This shaft links two belt stages in a robot's tool drive, at up to 1,000 rpm and 2.7 N m. Its z = 0 is the lower end of the pinion's teeth.

- Two bearings, 10 mm bore, at −21 to −15 and −8 to −2; inner rings 13.8 mm outside. They go on from below, where an M4 screw and washer retain the shaft.
- A steel pinion, 10 H7 bore without keyway, from −1 to 19. Its root is 14 mm across.
- A pulley, 10 H7 bore, from 19 to 28, with a keyway for a 3 mm key. Two M4 set screws at 24.5 hold it endways: one presses on the key, the other on the shaft, a quarter turn round. It must come off by hand.

The pinion's belt pulls 314 N at z = 9.5; the pulley's pulls about 80 N the opposite way at 24.5. 500 a year.

All three neighbours have a 10 mm bore, yet each needs a different fit, so the shaft is turned from C45 and its seats are ground: 10.005 mm for the bearings, 10.025 for the pinion, 9.99 for the pulley. The pinion thus slides over the pulley's seat before it bites.

With the largest H7 bore and the smallest r5 seat, 0.004 mm of interference remains. At about 20 MPa over 18 mm that would hold 20 × π × 10 × 18 × 0.12 × 5 = 6.8 N m, 2.5 times the peak. But pressing flattens the roughness: with Rz 3 µm on the seat and 6 in the bore, 0.8 × (3 + 6) = 7 µm are lost, more than there is. As drawn, the loosest pinions can therefore slip. The pinion must be pressed on with anaerobic retaining compound over its whole seat, and the pulley's seat wiped clean. The peak shears the compound by 2,700 / (π × 10 × 18 × 5) = 1 MPa, and such compounds hold over 10. The pulley gets a key seat 8 mm long and 1.8 deep.

A 12.5 mm collar, 1 mm thick, rests on the upper inner ring without touching the outer one. The lower end stands 0.1 mm beyond its bearing, so the washer seats on the shaft and doesn't load the balls. Bending is greatest in the upper bearing: at most 314 × 14.5 / 98 = 46 MPa.

The model, in CadQuery:

```python
"""Idler shaft."""

import cadquery as cq

PITCH, TAP_DRILL = 0.7, 3.3  # M4
THREAD_D = 4
LEAD_IN = 0.5
KEY_SIZE, KEY_LONG, KEY_SEAT, KEY_START = 3, 8, 1.8, 19.2
NUT_FLANGE_HIGH, NUT_NOSE = 5, 10
BEARING_BORE = 10  # 6900 C3, in an N7 seat
TRAY_FLOOR = 21
NUT_SEAT = 18  # spline nut and nut housing stand here
SPLINE_FACE = NUT_SEAT + NUT_FLANGE_HIGH + NUT_NOSE
PULLEY_FLANGE = 1
IDLER_PULLEY_FACE, IDLER_PULLEY_HUB = 7, 2
PINION_FACE, PINION_PRESS = 19, 0.025
SPLINE_PULLEY_RECESS = 5
BLOCK_DEEP, BLOCK_FLANGE = 14, 5  # slid and clamped from under the arm
SPLINE_BELT_Z = SPLINE_FACE - SPLINE_PULLEY_RECESS
IDLER_TOP = PINION_FACE + IDLER_PULLEY_HUB + IDLER_PULLEY_FACE
BLOCK_TOP = TRAY_FLOOR + BLOCK_FLANGE
IDLER_END = TRAY_FLOOR - BLOCK_DEEP - 0.1  # the end washer seats on the shaft, and puts no load on the balls
JOURNAL_D, PINION_SEAT_D, IDLER_SEAT_D = BEARING_BORE + 0.005, BEARING_BORE + PINION_PRESS, BEARING_BORE - 0.01  # k5, r5, g6
JOURNAL_TOP, JOURNAL_END = BLOCK_TOP - SPLINE_BELT_Z, IDLER_END - SPLINE_BELT_Z
THREAD_DEEP = 9

journal, press, slip, collar = JOURNAL_D / 2, PINION_SEAT_D / 2, IDLER_SEAT_D / 2, (BEARING_BORE + 2.5) / 2

# Points (radius, z) of the turned profile
profile = [
    (0, JOURNAL_END),
    (journal - LEAD_IN, JOURNAL_END),
    (journal, JOURNAL_END + LEAD_IN),
    (journal, JOURNAL_TOP),
    (collar, JOURNAL_TOP),
    (collar, -PULLEY_FLANGE),
    (press, -PULLEY_FLANGE),
    (press, PINION_FACE - 1),
    (slip, PINION_FACE - 0.5),
    (slip, IDLER_TOP - LEAD_IN),
    (slip - LEAD_IN, IDLER_TOP),
    (0, IDLER_TOP),
]
shaft = cq.Workplane("XZ").polyline(profile).close().revolve(360, (0, 0), (0, 1))

# On the +x side of the shaft, along z
key_plane = cq.Plane(
    origin=(BEARING_BORE / 2 - KEY_SEAT, 0, KEY_START + KEY_LONG / 2),
    xDir=(0, 0, 1),
    normal=(1, 0, 0),
)
key = cq.Workplane(key_plane).slot2D(KEY_LONG, KEY_SIZE).extrude(KEY_SIZE)

# A blind thread from the journal's end face
end_face = cq.Workplane("XY", origin=(0, 0, JOURNAL_END))
thread = end_face.circle(THREAD_D / 2).extrude(THREAD_DEEP)
drill = end_face.circle(TAP_DRILL / 2).extrude(THREAD_DEEP + 2 * PITCH)

result = shaft.cut(key).cut(thread).cut(drill)
```
